This wheel slows a micro servo's motor by 3.56 to 1 and turns its lead screw at up to 12,500 rpm, with 2.1 mN·m when the motor stalls. It sits on a knurled 1 mm seat, 1.2 mm long, against a 1.2 mm shoulder; from that shoulder a fixed rib ends 0.45 mm behind, and the teeth of the pinion reach from 0.4 mm behind to 1.35 mm in front. The pinion has 9 teeth of module 0.25 at 20°, shifted by +0.4, with a 2.9 mm tip and a 1.675 mm root circle, on centres of 5.125 mm that may open by 0.1 mm; the air can be damp, quiet running matters, and 60,000 a year are needed.

Nine teeth times 3.56 makes 32. The pinion's shift of +0.4 calls for -0.4 here, so the centres stay standard. I mould the wheel in natural nylon, which runs quietly and is strong enough: the tooth force is 2.1/4 = 0.53 N, about 7 MPa at the root.

The tips reach 8.45 mm across, which leaves 0.06 mm to the pinion's root. These long teeth keep the contact ratio at 1.34, and at 1.21 with the centres 0.1 mm wider.

The wheel is 1 mm wide, so the pinion covers it with margin on both sides. A 2 mm hub adds 0.2 mm of grip on the seat, and the 0.92 mm bore is pressed over the knurl up to the shoulder. The gate lies in a pit 0.4 mm deep in the rear face, so its scar can't rub on the rib when damp nylon narrows the gap.

CAD program (FreeCAD, mm):

```python
"""Gear."""

import math

import FreeCAD as App
import Part
from FreeCAD import Vector

draft_angle = 0.6  # degrees, on the mouldings' walls; teeth and small bores have none
lead_in = 0.1  # only a margin for finding the edge at the hub's root; the bore's chamfer is gear_mouth
module, pressure_angle = 0.25, 20
pinion_teeth, gear_teeth = 9, 32
shift, backlash, root_fillet = 0.4, 0.05, 0.3 * module  # the pinion's shift is positive, the gear's negative
tip_clearance = 0.25 * module
pinion_d = 2.9
gear_d = 8.45
gear_w = 1
hub_d, hub_l, hub_root_r = 2, 0.2, 0.1
gear_bore, gear_mouth = 0.92, 0.05  # pressed over the knurl up to the screw's shoulder
gate_offset, gate_pit_d, gate_pit_floor_d, gate_pit_depth = 2.4, 1.3, 1, 0.4  # sinks the gate's scar in the face toward the frame
centres = module * (pinion_teeth + gear_teeth) / 2
lean = math.tan(math.radians(draft_angle))


def turned(*outline):
    """A body of revolution about Z from its (radius, z) outline."""
    points = [Vector(r, 0, z) for r, z in outline]
    face = Part.Face(Part.makePolygon(points + points[:1]))
    return face.revolve(Vector(0, 0, 0), Vector(0, 0, 1), 360)


def teeth(count, profile_shift, outside_d, mate_d):
    """An involute spur outline with one tooth on +Y; its root clears the mate's tips."""
    alpha, step = math.radians(pressure_angle), 2 * math.pi / count
    pitch_r, tip_r = module * count / 2, outside_d / 2
    base_r, root_r = pitch_r * math.cos(alpha), centres - mate_d / 2 - tip_clearance
    thickness = module * (math.pi / 2 + 2 * profile_shift * math.tan(alpha)) - backlash / 2

    def half_angle(r):
        a = math.acos(base_r / r)
        return thickness / (2 * pitch_r) + math.tan(alpha) - alpha - (math.tan(a) - a)

    def at(r, angle):
        return Vector(-r * math.sin(angle), r * math.cos(angle), 0)

    radii = [base_r + (tip_r - base_r) * (k / 4) ** 1.5 for k in range(5)]
    foot, land = half_angle(base_r), half_angle(tip_r)
    fillet_r = root_r + root_fillet  # radius on which the root fillets' centres lie
    fillet_angle = math.asin(root_fillet / fillet_r)
    root_end = foot + fillet_angle

    def flank(a, side):
        """Root fillet, radial line and involute, from the root outwards."""
        centre = at(fillet_r, a + side * root_end)
        start = at(root_r, a + side * root_end)
        end = at(fillet_r * math.cos(fillet_angle), a + side * foot)
        middle = (start - centre) + (end - centre)
        middle = centre + middle * (root_fillet / middle.Length)
        involute = Part.BSplineCurve()
        involute.interpolate([at(r, a + side * half_angle(r)) for r in radii])
        return [
            Part.Arc(start, middle, end).toShape(),
            Part.LineSegment(end, at(base_r, a + side * foot)).toShape(),
            involute.toShape(),
        ]

    edges = []
    for a in (k * step for k in range(count)):
        edges += flank(a, -1)
        edges.append(Part.Arc(at(tip_r, a - land), at(tip_r, a), at(tip_r, a + land)).toShape())
        edges += reversed(flank(a, 1))
        edges.append(Part.Arc(at(root_r, a + root_end), at(root_r, a + step / 2), at(root_r, a + step - root_end)).toShape())
    return Part.Face(Part.Wire(edges))


def press_bore(d, length, mouth):
    """A bore with a lead-in at both ends."""
    r = d / 2
    return turned((0, 0), (r + mouth, 0), (r, mouth), (r, length - mouth), (r + mouth, length), (0, length))


def gate_pit():
    return Part.makeCone(gate_pit_d / 2, gate_pit_floor_d / 2, gate_pit_depth, Vector(gate_offset, 0, 0))


outline = teeth(gear_teeth, -shift, gear_d, pinion_d)
outline.rotate(Vector(0, 0, 0), Vector(0, 0, 1), 180 / gear_teeth)
gear = outline.extrude(Vector(0, 0, gear_w))
gear = gear.fuse(Part.makeCone(hub_d / 2, hub_d / 2 - lean * hub_l, hub_l, Vector(0, 0, gear_w)))
hub_root = [e for e in gear.Edges if e.isClosed() and gear_w - lead_in < e.CenterOfMass.z < gear_w + hub_l / 4]
gear = gear.makeFillet(hub_root_r, hub_root)
gear = gear.cut(press_bore(gear_bore, gear_w + hub_l, gear_mouth))
gear = gear.cut(gate_pit())

result = gear
Part.show(result)
```
